Four arms of a small quadcopter meet between two plates. Their screws alone would let each motor wander about 1 mm, so a piece between the roots must fix their direction.

- Datum: craft's centre, x right, y forward, in mm.
- Arms lie at 32.5° to the x axis, one in each quadrant, with their outer screws at (±21.8, ±17.3).
- Each root is 12 mm wide at 2.2 mm inside that screw. From there it narrows by 10° a side to 9.2 mm, then runs straight. It ends 20.5 mm inside the screw.
- One end corner of each root has a 2.8 mm bevel: the left one, seen from above and looking outward along the arm. An arm turned upside down must not go home.
- Roots are 4 mm thick and set the gap between the plates.
- Both plates have 2.1 mm holes at (11.5, 1.2) and (-11.5, -1.2).
- An arm must slide out without removing this piece.
- Quantity: 1,000 a year.

A star with four open forks does the job, since each arm can then slide in and out along its own length.

The fork's wedge matches the root's wedge exactly. Beside the straight part I leave 0.05 mm, and 0.2 mm at the end, so the wedge seats first and takes up the play. That holds only while fork and root match closely: 0.2 mm of travel closes just 0.2 × tan 10° = 0.035 mm a side. If the fork is wider than that, the root bottoms with its wedge still loose; if it is 0.05 mm a side too narrow, the arm stands 0.28 mm out and its screws don't enter. They are M3 in 3.2 mm holes and allow only 0.1 mm in or out, so the match must in fact be within 0.1 × tan 10° = 0.018 mm a side, either way. The cutter's offset must therefore be set on a trial key and arm between their plates before the batch is routed, so that the wedge seats and both screws enter, and be tried again as the cutter wears. Each fork copies the root's bevel, and an arm that is upside down stops short.

The fork tips reach to 3 mm inside the outer screws, to use as much of the wedge as possible. Their mouths are rounded by 0.8 mm to guide the root in.

The piece is routed from 4 mm phenolic laminate, which fills the gap between the plates. Two holes of 1.95 mm hold 2 mm dowels by a press fit, and these slip into the plates. The dowels sit off the centre line: a key turned upside down still drops into the plates' holes, but its forks then stand 12° askew and no arm meets its screws.

The part in CadQuery (millimetres):

```python
"""Arm key. Four forks, dowelled to both plates. Each arm is pushed home on its wedge, and is guided here while its screws are slack."""

import math
import cadquery as cq

MOTOR_X, MOTOR_Y = 82.5, 56
ARM_ANGLE = 32.5
CORNERS = [(1, -1), (1, 1), (-1, -1), (-1, 1)]
ARM_T = 4
OUTER_BOLT, BOLT_PAD_W = -72, 12.8
ARM_HALF = [(15.8, 4, 4.5), (8.5, 8.2, 10), (-5.5, 10.8, 5), (-15.5, 4.5, 22), (-62, 4.5, 30), (OUTER_BOLT, BOLT_PAD_W / 2, 12)]
ARM_ROOT, ROOT_W, WEDGE_ANGLE, WEDGE_R = -92.5, 9.2, 10, 20  # the root narrows as a wedge and then runs straight
ROOT_BEVEL, ROOT_BEVEL_R, ROOT_CORNER_R = 2.8, 2, 1.2  # on one corner only: upside down, an arm stops 2 mm short in the key
KEY_X, KEY_Y, KEY_WAIST_R = 14, 13, 3
FORK_END, FORK_W, FORK_TIP_R = -75, 16.4, 0.8
KEY_PLAY, KEY_END_PLAY = 0.05, 0.2  # beside the straight root and at its end; the wedge seats without play
KEY_T = ARM_T
DOWEL_PRESS_D = 1.95
DOWELS = [(11.5, 1.2), (-11.5, -1.2)]  # off the centre line: upside down, the key's forks stand 12 degrees askew


def mirrored(half):
    """A whole outline from its half on the +x side."""
    return half + [(-x, y, r) for x, y, r in reversed(half) if x]


def outline(corners):
    """A flat shape through corners (x, y, radius)."""
    points = [(x, y) for x, y, _ in corners]
    shape = cq.Sketch().polygon(points + points[:1])
    for x, y, radius in corners:
        if radius:
            shape = shape.reset().vertices(cq.NearestToPointSelector((x, y, 0))).fillet(radius)
    return shape.reset()


def arm_place(corner):
    """Origin on the motor axis, x outward along the arm."""
    sx, sy = corner
    heading = math.degrees(math.atan2(sy * math.sin(math.radians(ARM_ANGLE)), sx * math.cos(math.radians(ARM_ANGLE))))
    return cq.Location((sx * MOTOR_X, sy * MOTOR_Y, 0), (0, 0, heading))


def arm_point(corner, x, y, z=0):
    """A point given in the frame of an arm."""
    return (arm_place(corner) * cq.Location((x, y, z))).toTuple()[0]


def arm_outline(side_play=0, end_play=0):
    """With play: the fork of the key that takes its root."""
    flank, end = ROOT_W / 2 + side_play, ARM_ROOT - end_play
    half = ARM_HALF + [(OUTER_BOLT - (BOLT_PAD_W / 2 - flank) / math.tan(math.radians(WEDGE_ANGLE)), flank, WEDGE_R)]
    nose = [(end + ROOT_BEVEL, flank, ROOT_BEVEL_R), (end, flank - ROOT_BEVEL, ROOT_BEVEL_R), (end, -flank, ROOT_CORNER_R)]
    return outline(half + nose + [(x, -y, r) for x, y, r in reversed(half)])


(x0, y0, _), (x1, y1, _) = (arm_point((1, 1), FORK_END, side * FORK_W / 2) for side in (1, -1))
blank = outline(mirrored([(0, -KEY_Y, KEY_WAIST_R), (x0, -y0, FORK_TIP_R), (x1, -y1, FORK_TIP_R), (KEY_X, 0, KEY_WAIST_R), (x1, y1, FORK_TIP_R), (x0, y0, FORK_TIP_R), (0, KEY_Y, KEY_WAIST_R)]))
fork = cq.Workplane("XY").placeSketch(arm_outline(KEY_PLAY, KEY_END_PLAY)).extrude(KEY_T).val()
mouths = [arm_point(corner, FORK_END, side * ROOT_W / 2, KEY_T / 2) for corner in CORNERS for side in (1, -1)]

key = cq.Workplane("XY").placeSketch(blank).extrude(KEY_T)
for corner in CORNERS:
    key = key.cut(cq.Workplane(obj=fork.moved(arm_place(corner))))
mouth_edges = [key.edges("|Z").edges(cq.NearestToPointSelector(mouth)).val() for mouth in mouths]
key = key.newObject(mouth_edges).fillet(FORK_TIP_R)
key = key.faces(">Z").workplane(origin=(0, 0, 0)).pushPoints(DOWELS).hole(DOWEL_PRESS_D)

result = key
```
